Two of these tips sit on the copper bridge of each pole in a three-pole circuit breaker, which makes 360,000 a year. They carry 250 A continuously, and arcs are drawn from them at up to 18 kA and 600 V. They must not weld: a welded tip keeps the feeder live.

The bridge offers a flat land 6 mm wide and 7.7 mm long for each tip. When the breaker is ON, the land lies 2 mm from the face of the fixed tip, which is silver-nickel, 8 × 8 mm.

A spring presses with 45 N at 11.5 mm from the bridge's axis, and the tip's middle is at 27.5 mm. That gives 45 × 11.5 / 27.5 = 19 N on the tip, or an estimated 15 N after play. The joint to the copper has to carry the full current and survive the arc's heat.

With only 15 to 19 N pressing the tips together, welding is the main danger. I choose silver with tin oxide, which resists welding and wears slowly under an arc. Running it against silver-nickel also helps, because unlike faces stick less than like ones.

The oxide is mixed in as powder, so the tip is pressed and sintered to its final shape. Nothing is cut off, which matters with silver at 360,000 pieces a year. Braze does not wet the oxide well, so the tip's back is a layer of fine silver, 0.25 mm thick, pressed and sintered together with the rest and counted in the tip's thickness. This back is brazed to the bridge. A plating of 20 µm would not do, because molten braze dissolves silver and could eat through to the oxide.

It is a plain block, 7 × 6 × 2 mm. The width is the bridge's own, and the thickness fills the 2 mm to the fixed tip. Against an 8 × 8 mm face it leaves 0.5 mm at each end and 1 mm at each side, so a bridge that sits slightly off centre still bears on its whole face. The upright corners are rounded to 0.5 mm, which spares the press die sharp corners.

The part in CadQuery (millimetres):

```python
"""Moving contact."""

import cadquery as cq

BRIDGE_T = 6
TIP_T = 2
MOVING_TIP = 7

length = MOVING_TIP
width = BRIDGE_T
thickness = TIP_T

result = (
    cq.Workplane("XY")
    .box(length, width, thickness, centered=(True, True, False))
    .edges("|Z")
    .fillet(0.5)
)
```
